The left arm of a toy astronaut is also a working lever: it steadies the leg through a link behind the shoulder. Datum is the shoulder axis and the figure's middle plane; x outward, y back, z up, in mm.

It turns on a slotted stub, 4.7 across where it leaves a collar at x = 20.2, tapering slightly, ending at x = 29.2. The stub's sprung barbs catch outward of x = 27.7. The link's pin, 2.4 across, sits at y = 11, z = 4.6 and ends at x = 25; the link itself fills x = 19.2 to 21.2 and swings there.

The arm swings 39 degrees and back about 29 times a minute, and carries up to 0.35 N between pin and stub. The thigh comes out to x = 26.2 at z = -31. Stay inside x = 38. It snaps on and pulls off by hand. Make 100,000 a year.

Two holes in one piece do the work: a bore for the stub and one for the link's pin, 11.9 mm apart. With 0.35 N between them strength is no issue, so the arm is a hollow ABS shell with a 1.3 mm wall, injection moulded and open toward the body.

A sleeve 6.7 mm across reaches in to x = 20.3, close to the collar. Its 4.9 mm bore runs to x = 27.6, which gives 7.3 mm of bearing to keep the arm from wobbling. There the bore opens into a 6 mm recess from outside; the barbs spring out in it and hold on its floor.

Behind the shoulder a fin carries the pin's hole, 2.6 mm across with a 0.3 mm lead-in. A hood round it stops at x = 21.4, 0.2 mm clear of the link.

Toward the fist the inner rim leans out from x = 26 to 27.2, so it passes the thigh. The elbow recess and cuff band are styling. The finger grooves open toward the body and core the fist, which would otherwise be a 5 mm lump that sinks as it cools; they leave 1.1 mm on its outer face.

The model, in CadQuery:

```python
"""Left arm."""

import math
import cadquery as cq


def polar(start, length, angle):
    return start[0] + length * math.cos(math.radians(angle)), start[1] + length * math.sin(math.radians(angle))


def bearing(start, end):
    return math.degrees(math.atan2(end[1] - start[1], end[0] - start[0]))


def rect(u0, u1, v0, v1, radius=0):
    return [(u0, v0, radius), (u1, v0, radius), (u1, v1, radius), (u0, v1, radius)]


def bar(at, length, width, angle=0, radius=0):
    """Corners of a rectangle about its middle, with its length at that angle."""
    return [(*polar(polar(at, u * length / 2, angle), v * width / 2, angle + 90), radius) for u, v in ((-1, -1), (1, -1), (1, 1), (-1, 1))]


WALL = 1.1
DRAFT = 1.0
RIB_DRAFT = 0.6
GROOVE_W, GROOVE_DEPTH = 0.8, 0.3
PLAY = 0.1
LEAD_IN = 0.3
COLLAR_X = 20.2
STUB_D = 4.7
STUB_BARB_X = 27.7
LINK_PIN_D = 2.4
FIN_PIN = (11, 4.6)  # the link's pin in the arm
ARM_X, HOOD_X, FIN_X, ARM_EDGE, ARM_WALL = 26, 21.4, 27.2, 1.0, 1.3
ARM = [(-7, 5.5, 5.4), (-2, -12.5, 2.5), (-9.9, -21.9, 1.6), (-2.4, -31, 1.8), (9.9, -14.5, 12), (8, -4.2, 10), (3.7, 5.5, 5.4)]
ARM_CROWN = [(20, -34), (32.3, -34), (34.8, -16, 60), (33.6, -2, 12), (27.8, 8), (20, 8)]
FIN = [(0, 0, 1), (4.5, -3.5, 1), (13.4, 3.6, 1.3), (14, 6.5, 1.3), (10, 9.5, 1.3), (-1.25, 4.5, 1)]
HOOD = [ARM[0], (-4.5, -3.5), *FIN[1:-1], (1, 5.5)]
HOOD_ROOM = [(-5.55, 4.4, 4.3), (-2.65, -6), (6.3, -6), (6.3, -0.6), (8.8, 1.4, 0.5), (8.8, 5.8, 1), (11, 7.4, 0.4), (9.8, 8.2, 0.5), (1.2, 4.4, 3)]
SHOULDER_PAD = [(-9, -3.3), (-2.4, -3.3), (-1.6, -4.1, 1), (4.1, -4.1, 3.4), (4.1, -0.6), (12, -0.6), (12, 8), (-9, 8)]  # closes the slit between recess and wall
ARM_BANDS = [bar((2, -5.4), 18, GROOVE_W, 12), bar((-1.7, -21), 18, 3.3, -36)]  # the shoulder's seam, the cuff
RECESS_D, SLEEVE_D = 6.0, 6.7
ELBOW, ELBOW_D, ELBOW_X = (0.9, -15.3), 5.6, 30.3
WRIST, WRIST_D, WRIST_BORE, WRIST_X = (-2.4, -23.2), 4.2, 2.2, 27.5
FIST, FIST_X, FIST_EDGE = [(-15.5, -22.5, 1.3), (-15.1, -29.1, 1.3), (-1.8, -28.7, 1.3), (-6, -22.5, 1.3)], (27.3, 32.3), 1.0
FINGERS = [rect(-14, -5.4, -28, -26.8), rect(-14, -7.4, -25.8, -24.6)]
WRIST_RELIEF = [(ARM_X, -22), (ARM_X, -32), (27.2, -32)]  # the rim leans out to pass the thigh
THUMB, THUMB_X = rect(-13.6, -12.2, -23.5, -21.5), 30


def turns(corners):
    """Each corner's place and radius, the bearing into it and the turn there."""
    out = []
    for before, corner, after in zip(corners[-1:] + corners[:-1], corners, corners[1:] + corners[:1]):
        way_in = bearing(before, corner)
        turn = (bearing(corner, after) - way_in + 180) % 360 - 180
        out.append((corner[:2], corner[2] if len(corner) > 2 else 0, way_in, turn))
    return out


def moved_in(corners, inset):
    """The same corners with every side moved in by inset."""
    return [
        (*polar(at, inset / math.cos(math.radians(turn / 2)), way_in + turn / 2 + 90), radius and radius - math.copysign(inset, turn))
        for at, radius, way_in, turn in turns(corners)
    ]


def arcs(corners):
    """Start, middle, end, centre and turn of the arc at each corner."""
    out = []
    for at, radius, way_in, turn in turns(corners):
        half = math.radians(turn / 2)
        reach = radius * math.tan(abs(half))
        to_centre = way_in + turn / 2 + math.copysign(90, turn)
        middle = polar(at, radius / math.cos(half) - radius, to_centre)
        centre = polar(at, radius / math.cos(half), to_centre)
        out.append((polar(at, -reach, way_in), middle, polar(at, reach, way_in + turn), centre, turn))
    return out


def outline(corners, sketch):
    """The closed wire of an outline, drawn on a workplane."""
    rounds = arcs(corners)
    sketch = sketch.moveTo(*rounds[-1][2])
    for start, middle, end, _, _ in rounds:
        sketch = sketch.lineTo(*start)
        if start != end:
            sketch = sketch.threePointArc(middle, end)
    return sketch.close()


def polygon_wire(points):
    return cq.Wire.makePolygon([cq.Vector(*point) for point in points], close=True)


def block(corners, start, end, lean=DRAFT, inset=0, edge=0):
    """A side outline extruded from x = start to end. lean is its draft; edge rounds its outer rim."""
    foot = moved_in(corners, inset)
    top = moved_in(corners, inset + abs(end - start) * math.tan(math.radians(lean)))
    faces = [cq.Face.makeFromWires(outline(c, cq.Workplane("YZ", origin=(x, 0, 0))).val()) for c, x in ((foot, start), (top, end))]
    near, far = arcs(foot), arcs(top)
    for i, (begin, _, finish, centre, turn) in enumerate(near):
        # Flat side up to the corner, then the cone round it
        side = [(start, *near[i - 1][2]), (start, *begin), (end, *far[i][0]), (end, *far[i - 1][2])]
        faces.append(cq.Face.makeFromWires(polygon_wire(side)))
        if begin != finish:
            section = polygon_wire([(start, *centre), side[1], side[2], (end, *centre)])
            axis_end = cq.Vector(start + math.copysign(1, turn), *centre)
            wedge = cq.Solid.revolve(section, [], abs(turn), cq.Vector(start, *centre), axis_end)
            faces.append(cq.Workplane(obj=wedge).faces("%CONE").val())
    body = cq.Workplane(obj=cq.Solid.makeSolid(cq.Shell.makeShell(faces)))
    return body.faces(">X").edges().fillet(edge) if edge else body


def peg(at, d, start, end, lean=0, mouth=0):
    """A round boss, pin or hole along x, d across at its start; mouth flares its start."""
    length, way = abs(end - start), math.copysign(1, end - start)
    tip = tapered(d, length, lean) / 2
    foot = [(0, d / 2 + mouth), (way * mouth, d / 2)] if mouth else [(0, d / 2)]
    profile = [(0, 0), *foot, (way * length, tip), (way * length, 0)]
    return cq.Workplane("XY", origin=(start, *at)).polyline(profile).close().revolve(360, (0, 0, 0), (1, 0, 0))


def tapered(size, length, lean=RIB_DRAFT):
    """What draft leaves of a size after that length."""
    return size - 2 * length * math.tan(math.radians(lean))


def arm_body(inset=0):
    """The limb's body: its side outline out to a crown that is turned about an upright line."""
    upright = cq.Workplane(cq.Plane((0, 0, 0), (0, -1, 0), (-1, 0, 0)))
    crown = outline(moved_in(ARM_CROWN, inset), upright).revolve(180, (0, 0, 0), (0, 1, 0))
    body = block(ARM, ARM_X, ARM_X + 16, inset=inset).intersect(crown)
    if ARM_EDGE - inset > 0.2:
        # The crown's own seams are circles; its rim is not
        rim = body.edges().filter(lambda e: e.BoundingBox().xmin > ARM_X + 0.5 and e.geomType() != "CIRCLE")
        body = rim.fillet(ARM_EDGE - inset)
    return body


def wrist_relief():
    return cq.Workplane("XZ").polyline(WRIST_RELIEF).close().extrude(12, both=True)


def finger_pockets():
    return [*[block(finger, FIST_X[0], FIST_X[1] - WALL) for finger in FINGERS], block(THUMB, FIST_X[0], THUMB_X)]


def make_left_arm():
    outside = ARM_X + 10
    arm = arm_body()
    groove_floor = arm_body(GROOVE_DEPTH)
    for band in ARM_BANDS:
        arm = arm.cut(block(band, outside, ARM_X - 0.5, RIB_DRAFT).cut(groove_floor))
    arm = (
        arm.union(block(FIST, *FIST_X, edge=FIST_EDGE))
        .union(block(FIN, ARM_X, FIN_X, edge=0.8))
        .union(block(HOOD, ARM_X, HOOD_X, inset=0.05))
    )
    # Hollow inner side, with the bosses that stand in it
    hollow = (
        arm_body(ARM_WALL)
        .cut(block(SHOULDER_PAD, outside, ARM_X - 1, RIB_DRAFT))
        .cut(peg(ELBOW, ELBOW_D + 2 * WALL, outside, ELBOW_X - WALL, DRAFT))
        .cut(peg(WRIST, WRIST_D + 0.2, outside, WRIST_X, DRAFT))
        .union(peg(WRIST, WRIST_BORE, WRIST_X, WRIST_X + 4))
    )
    arm = arm.cut(hollow)
    for room in [block(HOOD_ROOM, HOOD_X, ARM_X), wrist_relief(), *finger_pockets()]:
        arm = arm.cut(room)
    # Sleeve on the shoulder stub, the two recesses, and the hole for the link's pin
    return (
        arm.union(peg((0, 0), SLEEVE_D + 0.1, ARM_X, COLLAR_X + PLAY, RIB_DRAFT))
        .cut(peg((0, 0), STUB_D + 2 * PLAY, COLLAR_X + PLAY, STUB_BARB_X, RIB_DRAFT, mouth=LEAD_IN))
        .cut(peg((0, 0), RECESS_D + 0.2, outside, STUB_BARB_X - PLAY, DRAFT))
        .cut(peg(ELBOW, ELBOW_D + 0.1, outside, ELBOW_X, DRAFT))
        .cut(peg(FIN_PIN, LINK_PIN_D + 2 * PLAY, HOOD_X, ARM_X, mouth=LEAD_IN))
    )


result = make_left_arm()
```
